Lower housing of a robotic mower, hose-proof (IPX5), 4,000 a year. Datum: ground under the drive axle; X forward, Y left, Z up, mm.
- Wheel drives: X 0, Z 125, seats at Y ±170.2; flange 86, spigot 58, four M5 on a 70 circle into a 3 mm steel ring inside.
- Lid: underside Z 178, foam seal squeezed to 2; 4.2 screws at (-193, 60), (-176, 157), (-70, 183), (60, 183), (185, 183), (287, 129), (345, 60), both sides.
- Cutting head: 128 opening at X 190, eight clamp screws on a 146 circle.
- Front pivot bracket: under the floor, Z 102, screws at X 290 and 320, Y ±18. A kerb pushes the beam, rear face X 346, back with 350 N at Z 141. The beam, top Z 164, rocks 5° each way about Z 141, and the tub stops it there.
- Inside: battery 164 × 76 × 62 at (133, -120), its strap screwed down at Z 170, (37, -120) and (229, -120); main board at Z 153, holes X -76 and 32, Y 0 and ±92; arm bracket at Z 117.5, X 52 and 70, Y ±12; height drive at Z 141, (74, 90) and (142, 102); modem at Z 87.5, (-130, ±39); loop board at Z 117.5, (314, ±32).
- One person lifts the 17 kg mower by its tail.

One deep moulding leaves only the openings that the drives and the head need. PC-ABS is tough against stones and moulds flat enough for a long seal. The wall is 4 mm with 1° of draft.

A drafted wall would tilt the wheels, so two slides form flat seats square to the axle. They leave 2.3 to 3.9 mm of wall, which the steel ring inside backs up. Ribs with a lip hold that ring until its screws are in.

The floor lies at Z 72 at the rear and steps up to 102 in front, over the cutting head and the bracket. The bracket's bosses are blind, with 2.5 mm left closed above the holes. On the nose, two ribs prop the bracket and two more stand behind the beam, so that a kerb doesn't bend the floor. A lip under the rim holds the bracket's top.

The 16 mm rim carries the seal between two small lips. Behind the tail a hollow bar, 18 × 22 mm, serves as the handle, with 29 mm for the fingers.

CAD program (FreeCAD, mm):

```python
"""Chassis tub."""

import math
import FreeCAD as App
import Part
from FreeCAD import Vector

DRAFT, PIN_DRAFT = 1, 0.6  # of walls, and of bosses, pins and ribs
FAR = 700  # beyond the mower, for cutters


def other(points):
    """The same points on the right side, in the opposite order."""
    return [(p[0], -p[1], *p[2:]) for p in points[::-1]]


def both(points):
    return [*points, *other(points)]


def rounded_corners(points, grow):
    """Each corner of an outline that is moved outward by grow: its place, its radius, the ways in and out, and the angle between them."""
    corners = [Vector(p[0], p[1], 0) for p in points]
    turn = math.copysign(1, sum(a.cross(b).z for a, b in zip(corners, corners[1:] + corners[:1])))
    for k, p in enumerate(corners):
        come, go = (p - corners[k - 1]).normalize(), (corners[(k + 1) % len(corners)] - p).normalize()
        bend = math.atan2(come.cross(go).z, come.dot(go))
        out = Vector(come.y + go.y, -come.x - go.x, 0).normalize() * turn
        place = p + out * (grow / math.cos(bend / 2))
        radius = points[k][2] if len(points[k]) > 2 and abs(bend) > 0.01 else 0
        yield place, radius and max(radius + grow * turn * math.copysign(1, bend), 0.3), come, go, bend


def outline(points, grow=0):
    """A closed outline through (u, v) or (u, v, corner radius), moved outward by grow."""
    marks = []
    for p, radius, come, go, bend in rounded_corners(points, grow):
        if radius:
            back = radius * math.tan(abs(bend) / 2)
            middle = p + (go - come).normalize() * (radius / math.cos(bend / 2) - radius)
            marks.append((p - come * back, middle, p + go * back))
        else:
            marks.append((p,))
    edges = []
    for mark, nxt in zip(marks, marks[1:] + marks[:1]):
        if len(mark) == 3:
            edges.append(Part.Arc(*mark).toShape())
        if (mark[-1] - nxt[0]).Length > 1e-4:
            edges.append(Part.LineSegment(mark[-1], nxt[0]).toShape())
    return Part.Wire(edges)


def box_plan(x0, x1, y0, y1, radius=0):
    return [(x0, y0, radius), (x1, y0, radius), (x1, y1, radius), (x0, y1, radius)]


def prism(points, z0=-FAR, z1=FAR, grow=0, draft=0):
    """A plan outline from z0 to z1; with draft it narrows toward z1."""
    start = outline(points, grow).translated(Vector(0, 0, z0))
    if draft:
        end = outline(points, grow - abs(z1 - z0) * math.tan(math.radians(draft))).translated(Vector(0, 0, z1))
        return Part.makeLoft([start, end], True, True)
    return Part.Face(start).extrude(Vector(0, 0, z1 - z0))


def side_prism(points, y0=-FAR, y1=FAR, grow=0):
    """An (x, z) outline from y0 to y1."""
    return prism(points, -y0, -y1, grow).rotated(Vector(0, 0, 0), Vector(1, 0, 0), 90)


def post(d, z0, z1, x=0, y=0, draft=0):
    """A round post, d across at z0; with draft it narrows toward z1."""
    high = abs(z1 - z0)
    base = Vector(x, y, min(z0, z1))
    if draft:
        r0, r1 = d / 2, d / 2 - high * math.tan(math.radians(draft))
        if z1 < z0:
            r0, r1 = r1, r0
        return Part.makeCone(r0, r1, high, base)
    return Part.makeCylinder(d / 2, high, base)


def below(side):
    """The region under a line of (x, z)."""
    return [*side, (side[-1][0], -50), (side[0][0], -50)]


def pair(points):
    """Each (x, y, ...) on the left and on the right."""
    return [(p[0], s * p[1], *p[2:]) for p in points for s in (1, -1)]


def ring_of(count, radius, start=0):
    return [(radius * math.cos(math.radians(start + k * 360 / count)), radius * math.sin(math.radians(start + k * 360 / count))) for k in range(count)]


BOSS = 8.5
PILOT = 3.3
SMALL_BOSS = 6
SMALL_PILOT = 2.3


def side_pin(d, x, z, y0, y1):
    return Part.makeCylinder(d / 2, abs(y1 - y0), Vector(x, min(y0, y1), z), Vector(0, 1, 0))


AXLE_Z = 125
TUB_WALL, TUB_HALF, TUB_NOSE = 4, 172, 335
TUB_PLAN = [(-182, 130, 20), (-150, TUB_HALF, 20), (222, TUB_HALF, 40), (TUB_NOSE, 72, 20)]
FLOOR_LOW, FLOOR_HIGH = 72, 102
TUB_SIDE = [(-FAR, FLOOR_LOW, 0), (30, FLOOR_LOW, 8), (44, FLOOR_HIGH, 5), (FAR, FLOOR_HIGH, 0)]
FLOOR_TOP = FLOOR_HIGH + TUB_WALL
RIM_Z = 176
RIM_THICK = 3.5
RIM_WIDE = 16
LID_Z = 178
LID_SCREWS = [(-193, 60), (-176, 157), (-70, 183), (60, 183), (185, 183), (287, 129), (TUB_NOSE + 10, 60)]
CAGE_X, CAGE_Y, CAGE_TOP = 60, 160.7, 140  # two wall ribs with a lip hold each backing ring until its screws are in
WALL_RIBS = (-110, -CAGE_X, CAGE_X, 110, 160, 205)
HANDLE_X, HANDLE_Z, HANDLE_HALF = (-228, -210), (100, 122), 52  # reached from under the rear bumper
MOTOR_SEAT = 170.2
FLANGE_D = 86
FLANGE_SPIGOT = 58
FLANGE_PCD = 70
FLANGE_SCREWS, FLANGE_HOLE = ring_of(4, FLANGE_PCD / 2, 45), 5.5
BEAM_Z, BEAM_X, BEAM_WIDE, BEAM_TOP, BEAM_BOTTOM, ROCK = 141, 360, 28, 164, 138, 5
BEAM_DROP, BEAM_FACES = 10, (BEAM_X - 13.5, BEAM_X + 13.5)  # off the ground, the beam falls so far on its pivot block, and takes its magnet from the lift sensor
PIVOT_THICK = 3
PIVOT_FACE = BEAM_FACES[0] - 0.3
PIVOT_TOP = RIM_Z - RIM_THICK - 1
PIVOT_SCREWS, PROP_RIB_Y, BACKING_RIB_Y = [(290, 18), (320, 18)], 26, 52
PIVOT_LIP = [(PIVOT_FACE + x, z) for x, z in ((0.1, RIM_Z - RIM_THICK + 1), (0.2, 168), (0.8, 167), (4, 167), (4.1, RIM_Z - RIM_THICK + 1))]  # under the rim; the bracket's top slides up behind it
PIVOT_LIP_HALF = 20
BOSS_FOOT = BEAM_Z + (LID_SCREWS[-1][1] + BOSS / 2) * math.tan(math.radians(ROCK)) + (BEAM_TOP - BEAM_Z) / math.cos(math.radians(ROCK))  # the front two stop the beam
DISC_X, THROAT_D, CLAMP_PCD = 190, 128, 146
BATTERY, BATTERY_AT = (164, 76, 62), (133, -120)  # cells in nested rows of 7, 6 and 7; it lies ahead of the axle, and keeps the nose down on a slope
STRAP_X, STRAP_Z = BATTERY[0] / 2 + 14, FLOOR_TOP + BATTERY[2] + 2
STRAP_HOLES = [(k * STRAP_X, 0) for k in (1, -1)]
BAY_PLAY, BAY_RIB, BAY_HIGH = 0.3, 2.3, 10
MAIN_AT = (-22, 0)
MAIN_Z = 153
MAIN_HOLES = [(x, y) for x in (-54, 54) for y in (-92, 0, 92)]
LOOP_AT = (314, 0)
LOOP_PITCH = 64
STAND_Z = FLOOR_TOP + 11.5  # top of the bosses on the front floor
BRACKET_SCREWS = [(52, 12), (70, 12)]
LIFT_FACE = 141
LIFT_SCREWS = [(74, 90), (142, 102)]
MODEM_X, MODEM_Z, MODEM_PITCH = -130, STAND_Z - FLOOR_HIGH + FLOOR_LOW, 78
MODEM_SCREWS = pair([(MODEM_X, MODEM_PITCH / 2)])
TUB_TOWERS = [*((MAIN_AT[0] + x, y, MAIN_Z, SMALL_BOSS + 1, SMALL_PILOT) for x, y in MAIN_HOLES), *((BATTERY_AT[0] + x, BATTERY_AT[1], STRAP_Z, BOSS, PILOT) for x, _ in STRAP_HOLES), *((x, y, LIFT_FACE, BOSS, PILOT) for x, y in LIFT_SCREWS)]
CLAMP_HOLES = ring_of(8, CLAMP_PCD / 2, 22.5)
CLAMP_SCREWS = [(DISC_X + x, y) for x, y in CLAMP_HOLES]


def tub_form(depth):
    form = prism(both(TUB_PLAN), RIM_Z + depth, 60, -depth + depth * math.tan(math.radians(DRAFT)), DRAFT)
    return form.cut(side_prism(below(TUB_SIDE), grow=depth))


def handle():
    """A hollow bar behind the tub, on two cheeks that run up to the rim."""
    (rear, front), (low, high), tail = HANDLE_X, HANDLE_Z, TUB_PLAN[0][0]
    back = [(rear, high), (rear + 0.4, low, 6)]
    cheek = side_prism([(tail + 3, low), (tail + 3, RIM_Z - 2), (tail - RIM_WIDE, RIM_Z - 2), (tail - RIM_WIDE, RIM_Z - RIM_THICK), (front, high), *back])
    p = side_prism([*back, (front - 0.4, low, 6), (front, high)], -HANDLE_HALF, HANDLE_HALF)
    p = p.fuse([cheek.common(prism(box_plan(-300, 0, y - 2.3, y + 2.3), RIM_Z, low - 1, draft=PIN_DRAFT)) for y in (HANDLE_HALF, -HANDLE_HALF)]).removeSplitter()
    hollow = prism(box_plan(rear + 3.7, front - 3.7, 2.4 - HANDLE_HALF, HANDLE_HALF - 2.4, 2), high + 1, low + TUB_WALL, draft=DRAFT)
    return p.cut([hollow, *(post(3, low - 1, high, x, y) for x, y in pair([((rear + front) / 2, 40)]))])


def tub_blank():
    plan = both(TUB_PLAN)
    room = tub_form(TUB_WALL).cut([post(12.5, z - 12, 60, x, y, -1.5) for x, y, z, _, _ in TUB_TOWERS])
    p = tub_form(0).fuse([prism(plan, RIM_Z - RIM_THICK, RIM_Z, RIM_WIDE), handle()])
    p = p.cut(room)
    p = p.cut([post(7.5, z - 14.5, 60, x, y, -1.5) for x, y, z, _, _ in TUB_TOWERS])
    # two lips hold the seal
    p = p.fuse([prism(plan, RIM_Z - 1, LID_Z, grow + 1.4).cut(prism(plan, grow=grow)) for grow in (-3, 3.4)])
    p = p.fuse([post(BOSS, BOSS_FOOT, LID_Z, x, y, -PIN_DRAFT) for x, y in pair(LID_SCREWS)])
    p = p.fuse([post(d, z, z - 13, x, y, -1) for x, y, z, d, _ in TUB_TOWERS])
    # the battery's bay: a rib at each end and one inboard; outboard it lies against the wall's ribs
    long, wide = BATTERY[0] / 2 + BAY_PLAY, BATTERY[1] / 2 + BAY_PLAY
    bay = [box_plan(long, long + BAY_RIB, -25, 25), box_plan(-long - BAY_RIB, -long, -25, 25), box_plan(-65, 25, wide, wide + BAY_RIB)]
    p = p.fuse([prism(rib, FLOOR_TOP - 1, FLOOR_TOP + BAY_HIGH, draft=DRAFT).translated(Vector(*BATTERY_AT, 0)) for rib in bay])
    # ribs across the floor and up the walls
    p = p.fuse([prism(box_plan(x - 0.9, x + 0.9, -TUB_HALF + 3, TUB_HALF - 3), z + 8, z - 1, draft=-0.5) for x, z in ((-50, FLOOR_LOW + TUB_WALL), (-5, FLOOR_LOW + TUB_WALL))])
    p = p.fuse([prism(box_plan(x - 0.7, x + 0.7, s * (TUB_HALF - 13), s * (TUB_HALF - 3.4)), RIM_Z - 10, (FLOOR_LOW if x < 0 else FLOOR_HIGH) + 2, draft=-0.5) for x in WALL_RIBS for s in (1, -1)])
    for s in (1, -1):
        p = p.fuse([prism(box_plan(k * (CAGE_X - 8), k * (CAGE_X + 0.6), s * CAGE_Y - 0.7, s * CAGE_Y + 0.7), CAGE_TOP, floor + 2, draft=-0.5) for k, floor in ((1, FLOOR_HIGH), (-1, FLOOR_LOW))])
        p = p.fuse(prism(box_plan(5 - CAGE_X, 6.6 - CAGE_X, s * CAGE_Y, s * (TUB_HALF - 3.4)), FLOOR_TOP, FLOOR_LOW + 2, draft=-0.5))  # level with the front floor, for the ring's rear ear
    # on the nose, two ribs prop the pivot bracket, and two back the beam, so that a caster that meets a kerb doesn't wrench the pivot
    for y, face, top in ((PROP_RIB_Y, PIVOT_FACE - PIVOT_THICK, PIVOT_TOP), (BACKING_RIB_Y, BEAM_X - BEAM_WIDE / 2, RIM_Z - 2)):
        edge = [(face + (z - top) * math.tan(math.radians(PIN_DRAFT)), z) for z in (BEAM_BOTTOM - BEAM_DROP - 4, RIM_Z - 2)]
        rib = side_prism([(TUB_NOSE - 3, FLOOR_TOP), (TUB_NOSE - 2, FLOOR_TOP), *edge, (TUB_NOSE - 3, RIM_Z - 2)])
        p = p.fuse([rib.common(prism(box_plan(300, 360, s * y - 1.5, s * y + 1.5), RIM_Z, FLOOR_HIGH, draft=PIN_DRAFT)) for s in (1, -1)])
    p = p.fuse(side_prism(PIVOT_LIP).common(prism(box_plan(300, 360, -PIVOT_LIP_HALF, PIVOT_LIP_HALF), RIM_Z, BEAM_TOP, draft=DRAFT)))
    p = p.fuse([post(BOSS, STAND_Z - 2, FLOOR_TOP - 1, x, y, -1) for x, y in pair(PIVOT_SCREWS)])  # blind, so that the floor stays tight
    p = p.cut([post(PILOT, FLOOR_HIGH - 1, STAND_Z - 4.5, x, y) for x, y in pair(PIVOT_SCREWS)])
    p = p.fuse([post(BOSS, MODEM_Z, FLOOR_LOW + TUB_WALL - 1, x, y, -1) for x, y in MODEM_SCREWS])
    p = p.cut([post(PILOT, FLOOR_LOW + TUB_WALL, MODEM_Z + 1, x, y) for x, y in MODEM_SCREWS])
    stands = pair(BRACKET_SCREWS)
    small = pair([(LOOP_AT[0], LOOP_PITCH / 2)])
    p = p.fuse([post(BOSS, STAND_Z, FLOOR_TOP - 1, x, y, -1) for x, y in stands] + [post(SMALL_BOSS, STAND_Z, FLOOR_TOP - 1, x, y, -1) for x, y in small])
    p = p.fuse([post(SMALL_BOSS, FLOOR_HIGH - 4.5, FLOOR_HIGH + 1, x, y, -1) for x, y in CLAMP_SCREWS])
    return p.cut([post(THROAT_D, 90, 120, DISC_X), *(post(PILOT, 160, 180, x, y) for x, y in pair(LID_SCREWS)),
        *(post(pilot, z - 12, z + 1, x, y) for x, y, z, _, pilot in TUB_TOWERS), *(post(PILOT, FLOOR_TOP, 130, x, y) for x, y in stands),
        *(post(SMALL_PILOT, FLOOR_TOP, 130, x, y) for x, y in small), *(post(SMALL_PILOT, FLOOR_HIGH - 2.5, 130, x, y) for x, y in CLAMP_SCREWS)])


def tub_cores():
    """The seats and holes of the two motor flanges."""
    cores = []
    for s in (1, -1):
        cores.append(side_pin(FLANGE_D + 1, 0, AXLE_Z, s * MOTOR_SEAT, s * 260))
        cores.append(side_pin(FLANGE_SPIGOT + 0.3, 0, AXLE_Z, s * 166, s * 172))
        cores += [side_pin(FLANGE_HOLE, x, AXLE_Z + z, s * 166, s * 172) for x, z in FLANGE_SCREWS]
    return cores


result = tub_blank().cut(tub_cores()).removeSplitter()
Part.show(result)
```
